- Task: let the drink out through a jug's lid, and close off the lid's thin metal from drink and steam.
- Datum: the jug's axis, with z = 0 at the lid's lower edge.
- Lid: 0.61 mm sheet with a 20.6 mm hole, its centre 21.4 mm off the axis at z = 32.9, tilted outward by 13 degrees. The lid is domed; its underside is flat in two places: square to the hole, 29 mm across, and at z = 25.9 from radius 40 to 44.
- Jug's mouth: 75 mm bore. Its lip is flat from radius 39.1 to 45.3, at z = 22.5 when the lid is shut.
- A sponge ring, 3 mm thick with a 79.4 mm bore, seals on the lip. It needs 15 to 30 percent of squeeze and comes off for washing.
- A rubber cap is pushed over the outlet, and must seal and stay on.
- The passage is at least 15 mm wide.
- Drink at 0 to 95 °C, inverted at 3 kPa; US food-contact rules. 100,000 a year.

Spout and lid lining could be two pieces, but the joint between them would be one more place to leak. One polypropylene moulding does both; it suits hot drinks and flexes enough to snap in. Walls are 1.2 mm, and up to 2 mm where the tube passes the lid.

The tube stands 17 mm above the lid, 19 mm across at its tip, with a 16.6 mm bore that widens inward. A rounded bead 0.44 mm high retains the cap. The tip above it is plain and seamless, for sealing. A 0.45 mm barb catches over the lid's hole.

Below, a dish 16 mm deep shuts still air in under the lid, which insulates it. Its flange lies against the lid and backs the sponge ring. The ring is stretched onto an 81 mm seat, where friction holds it. The seat's brim lands on the jug's lip when the ring is squeezed to 2.15 mm, or 28 percent, so it can't be crushed.

There is no vent, so the stream pulses.

The part in FreeCAD (millimetres):

```python
"""Spout."""

from math import radians, sin, tan
import FreeCAD as App
import Part
from FreeCAD import Vector

sheet = 0.61  # thickness of the lid
draw_radius = 1.5  # underside corner between the dish's brim and its slope
lid_h = 26.5
dome_radius = 95
dome_h = 8.5
seat_rise = 0.3
spout_tilt = 13
sponge_t = 3
sponge_squeeze = 0.85
spout_r, spout_h, spout_wall, spout_draft = 9.5, 17, 1.2, 0.6
bead_z, bead_w, bead_rise, tip_radius = 12.5, 4, 0.5, 0.5
spout_hole_r, barb, barb_h = 10.3, 0.45, 2
funnel_top, funnel_end = (10.9, -1.2), (14, -32)  # (r, z) from the lid's seat
dish_r, dish_depth, dish_slope, dish_radius = 36, 16, 45, 40
sponge_seat_r, brim_edge = 40.5, 0.6  # the gasket is stretched on the brim's plain, seamless edge
riser_r, riser_draft, riser_radius, dish_flange_r, dish_edge = 39, 15, 0.5, 44.8, 0.5
land_h = lid_h - sheet
sponge_h = land_h - spout_wall
brim_h = sponge_h - sponge_t + sponge_squeeze
nozzle_line = [(spout_r + rise + (spout_h - z) * tan(radians(spout_draft)), z, corner) for rise, z, corner in (
    (0, spout_h, tip_radius), (0, bead_z + bead_w / 2, bead_w / 2), (bead_rise, bead_z, bead_w / 2),
    (0, bead_z - bead_w / 2, bead_w / 2), (0, barb_h, 0))]
funnel_line = [(spout_hole_r + barb, barb, 0), (spout_hole_r + barb, 0, 0), (spout_hole_r, 0, 0), (spout_hole_r, -sheet, barb),
               (*funnel_top, 0), (*funnel_end, 0)]
spout_bore_line = [(r - spout_wall, z, 0) for r, z, *_ in (nozzle_line[0], nozzle_line[-1], (spout_hole_r, -barb_h), funnel_end)]
dish_line = [(dish_r, brim_h, draw_radius),
             (dish_r - dish_depth / tan(radians(dish_slope)), brim_h - dish_depth, dish_radius), (0, brim_h - dish_depth, 0)]
corner_shift = spout_wall * tan(radians(dish_slope / 2))
dish_inside_line = [(0, dish_line[2][1] + spout_wall, 0),
                    (dish_line[1][0] - corner_shift, dish_line[1][1] + spout_wall, dish_radius - spout_wall),
                    (dish_r - corner_shift, brim_h + spout_wall, draw_radius + spout_wall)]
dish_flange_line = [(sponge_seat_r, brim_h, brim_edge), (sponge_seat_r, sponge_h, brim_edge),
                    (dish_flange_r, sponge_h, dish_edge), (dish_flange_r, land_h, dish_edge),
                    (riser_r + (sponge_h - brim_h) * tan(radians(riser_draft)), land_h, riser_radius),
                    (riser_r, brim_h + spout_wall, riser_radius)]


def revolved(corners):
    """A solid round Z from a closed outline of (r, z, corner radius); the first corner is sharp."""
    points = [Vector(r, 0, z) for r, z, _ in corners]
    edges = []
    last = points[0]
    for i in range(1, len(corners)):
        point, radius = points[i], corners[i][2]
        if radius == 0:
            edges.append(Part.LineSegment(last, point).toShape())
            last = point
            continue
        back = (points[i - 1] - point).normalize()
        ahead = (points[(i + 1) % len(points)] - point).normalize()
        half_angle = back.getAngle(ahead) / 2
        reach = radius / tan(half_angle)
        start, end = point + back * reach, point + ahead * reach
        middle = point + (back + ahead).normalize() * (radius / sin(half_angle) - radius)
        edges.append(Part.LineSegment(last, start).toShape())
        edges.append(Part.Arc(start, middle, end).toShape())
        last = end
    edges.append(Part.LineSegment(last, points[0]).toShape())
    return Part.Face(Part.Wire(edges)).revolve(Vector(0, 0, 0), Vector(0, 0, 1), 360)


def to_axis(corners):
    """The line through the corners, with both ends run in square to Z."""
    return [(0, corners[0][1], 0), *corners, (0, corners[-1][1], 0)]


def seated(body):
    """The body stood on the lid's dome and tilted about the dome's centre."""
    dome_centre = lid_h + dome_h - dome_radius
    return (
        body.rotated(Vector(0, 0, 0), Vector(0, 0, 1), 90)
        .translated(Vector(0, 0, lid_h + dome_h + seat_rise))
        .rotated(Vector(0, 0, dome_centre), Vector(0, 1, 0), -spout_tilt)
    )


dish = revolved(dish_inside_line + dish_flange_line[::-1] + dish_line)
tube, bore = (seated(revolved(to_axis(line))) for line in (nozzle_line + funnel_line, spout_bore_line))
tube = max(tube.cut(dish).Solids, key=lambda solid: solid.CenterOfMass.z)
spout = dish.fuse(tube).cut(bore)
junction = [edge for edge in spout.Edges if isinstance(edge.Curve, (Part.BSplineCurve, Part.Ellipse))]
spout = spout.makeFillet(riser_radius, junction)  # funnel to dish

result = spout
Part.show(result)
```
